We need the hollow rotor of a magnetic fluid feedthrough. It carries the customer's 20 mm shaft (-0.01/-0.03) and closes the magnetic circuit. Datum: chamber wall, z = 0, mm toward the air.
- Bearing inner rings 30 x 9, pressed: from z = 5.5 and z = 48.9. Circlip 30 x 1.5 on the first one's chamber side.
- Pole bores 33.2: z = 16.5 to 27.5 and 35.5 to 46.5. Rotor up to 0.065 off centre when hot. A fluid ring holds about 0.12 bar at worst; 2.4 bar is needed.
- Housing openings: 31.
- Clamp ring, bore 26: z = 71.5 to 81.5. Two M5 screws at z = 76.5, 120 degrees apart, push 1,500 N each to grip the shaft, unmarked.
- Two O-rings 19.5 x 2 seal the shaft.

Loads: 400 N radial at mid-length, 600 N toward the chamber. 3,600 rpm, 90 °C, 1e-8 mbar. Yearly need: 300.

The rotor must be magnetic, stainless and springy at one end, so it is turned from aged 17-4PH bar.

Twenty teeth, ten under each pole, give 20 x 0.12 = 2.4 bar. Their tips at 33.06 leave a gap of 0.07, just above the 0.065 of eccentricity. They are turned last, then ground with the 30.006 journals in one holding. Reliefs at the shoulders let the wheel run out, and three notches vent the one in vacuum.

The ends are 29.8, so the bearings slip over them. The bore is honed to 20.03; two grooves of 23 near the chamber end squeeze the O-rings 25%.

Six slits, 19 long, make fingers that close on the shaft. They bend at a neck of 25, with 2.5 of wall. Three dimples 0.8 deep keep the screw points off the slits.

The model, in CadQuery:

```python
"""Sleeve."""

import cadquery as cq

EDGE, BREAK = 0.5, 0.3  # large and small chamfers
BODY_L = 68.5
END_WALL = 3
RECESS_H = 2.5
BEARING_D = 30
BEARING_W = 9
SPACER_T = 2
VENT_W = 3
POLE_D = 33.2
POLE_L = 11
POLE_PLAY = 0.4  # end play of spacers, poles and magnet, so that no bearing load crosses the magnet
MAGNET_L = 8
GLAND_W = 2.7
CLIP_GROOVE_D = 28.6
CLIP_GROOVE_W = 1.6
BORE_D, BORE_EDGE = 20.03, 1  # takes a shaft of 20 -0.01/-0.03
NOSE_D, PROUD = 29.8, 1  # the bearings slip over both ends
JOURNAL_D = BEARING_D + 0.006  # the middle of k5
UNDERCUT_D, UNDERCUT_W = 29.4, 1.5  # grinding relief
NOTCH_H = 1.2  # notches in the shoulder vent the relief on the vacuum side
SEAL_GAP = 0.07  # radial, bridged by a ring of ferrofluid on each tooth
TEETH, TOOTH_W, TOOTH_H, TOOTH_PITCH = 10, 0.3, 0.5, 1  # under each pole; a ring of 450 G fluid holds 0.2 bar
BORE_GLAND_D = 23
GLAND_EDGE = 0.2
BORE_GLANDS = (5, 11)
FINGER_D, SLITS, SLIT_W = 25.95, 6, 1.5
SLIT_L = 19
NECK_D, NECK_Z, NECK_L = 25, 62, 5.5  # where the fingers bend
COLLAR_T = 10
COLLAR_GAP = 3
DIMPLE_D, DIMPLE_H, DIMPLE_STEP = 5.4, 0.8, 120  # the screws' points stand in them, and key and keep the collar even when slack
DIMPLE_ANGLES = range(0, 360, DIMPLE_STEP)
SEAT_Z = END_WALL + RECESS_H
SEAL_L = 2 * SPACER_T + 2 * POLE_L + MAGNET_L + POLE_PLAY
SEAL_FROM = SEAT_Z + BEARING_W
SEAL_TO = SEAL_FROM + SEAL_L
MAGNET_Z = SEAL_FROM + SPACER_T + POLE_L
POLE_BACKS = (MAGNET_Z - POLE_L, MAGNET_Z + MAGNET_L + POLE_L)
SHIM_Z = SEAL_TO + BEARING_W
POLE_MIDDLES = (POLE_BACKS[0] + POLE_L / 2, POLE_BACKS[1] - POLE_L / 2)
TOOTH_MIDDLES = [z + (i - (TEETH - 1) / 2) * TOOTH_PITCH for z in POLE_MIDDLES for i in range(TEETH)]
CLIP_GROOVE_Z = SEAT_Z - CLIP_GROOVE_W
UNDERCUTS = (SEAL_FROM - UNDERCUT_W, SEAL_TO)
NOTCH_Z = SEAL_FROM + EDGE
COLLAR_Z = BODY_L + COLLAR_GAP
SLEEVE_END = COLLAR_Z + COLLAR_T
TIP_D = POLE_D - 2 * SEAL_GAP
ROOT_D = TIP_D - 2 * TOOTH_H


def radial_hole(diameter, depth, radius, z):
    """Cutter for a blind hole that looks outward along x."""
    return cq.Workplane("YZ", origin=(radius - depth, 0, z)).circle(diameter / 2).extrude(2 * depth)


# Half section as (diameter, z): up the outside, then down the bore
section = [
    (BORE_D + 2 * BORE_EDGE, -PROUD),
    (NOSE_D - 2 * EDGE, -PROUD),
    (NOSE_D, -PROUD + EDGE),
    (NOSE_D, CLIP_GROOVE_Z),
    (CLIP_GROOVE_D, CLIP_GROOVE_Z),
    (CLIP_GROOVE_D, SEAT_Z),
    (JOURNAL_D, SEAT_Z),
    (JOURNAL_D, UNDERCUTS[0]),
    (UNDERCUT_D, UNDERCUTS[0]),
    (UNDERCUT_D, SEAL_FROM),
    (ROOT_D, SEAL_FROM),
]
for z in TOOTH_MIDDLES:
    section += [
        (ROOT_D, z - TOOTH_W / 2),
        (TIP_D, z - TOOTH_W / 2),
        (TIP_D, z + TOOTH_W / 2),
        (ROOT_D, z + TOOTH_W / 2),
    ]
section += [
    (ROOT_D, SEAL_TO),
    (UNDERCUT_D, SEAL_TO),
    (UNDERCUT_D, UNDERCUTS[1] + UNDERCUT_W),
    (JOURNAL_D, UNDERCUTS[1] + UNDERCUT_W),
    (JOURNAL_D, SHIM_Z),
    (NOSE_D, SHIM_Z),
    (NOSE_D, NECK_Z),
    (NECK_D, NECK_Z),
    (NECK_D, NECK_Z + NECK_L),
    (NOSE_D, NECK_Z + NECK_L),
    (NOSE_D, COLLAR_Z - EDGE),
    (NOSE_D - 2 * EDGE, COLLAR_Z),
    (FINGER_D, COLLAR_Z),
    (FINGER_D, SLEEVE_END - BREAK),
    (FINGER_D - 2 * BREAK, SLEEVE_END),
    (BORE_D + 2 * BORE_EDGE, SLEEVE_END),
    (BORE_D, SLEEVE_END - BORE_EDGE),
]
for z in reversed(BORE_GLANDS):
    section += [
        (BORE_D, z + GLAND_W / 2 + GLAND_EDGE),
        (BORE_D + 2 * GLAND_EDGE, z + GLAND_W / 2),
        (BORE_GLAND_D, z + GLAND_W / 2),
        (BORE_GLAND_D, z - GLAND_W / 2),
        (BORE_D + 2 * GLAND_EDGE, z - GLAND_W / 2),
        (BORE_D, z - GLAND_W / 2 - GLAND_EDGE),
    ]
section.append((BORE_D, -PROUD + BORE_EDGE))

sleeve = (
    cq.Workplane("XZ")
    .polyline([(d / 2, z) for d, z in section])
    .close()
    .revolve(360, (0, 0, 0), (0, 1, 0))
)

slits = (
    cq.Workplane("XY", origin=(0, 0, SLEEVE_END))
    .polarArray(FINGER_D / 2, 180 / SLITS, 360, SLITS)
    .rect(NOSE_D - BORE_D, SLIT_W)
    .extrude(-SLIT_L)
)
sleeve = sleeve.cut(slits)

dimple = radial_hole(DIMPLE_D, DIMPLE_H, FINGER_D / 2, COLLAR_Z + COLLAR_T / 2)
notch = radial_hole(VENT_W, NOTCH_H, ROOT_D / 2, NOTCH_Z)
for angle in DIMPLE_ANGLES:
    sleeve = sleeve.cut(dimple.rotate((0, 0, 0), (0, 0, 1), angle))
    sleeve = sleeve.cut(notch.rotate((0, 0, 0), (0, 0, 1), angle))

result = sleeve
```
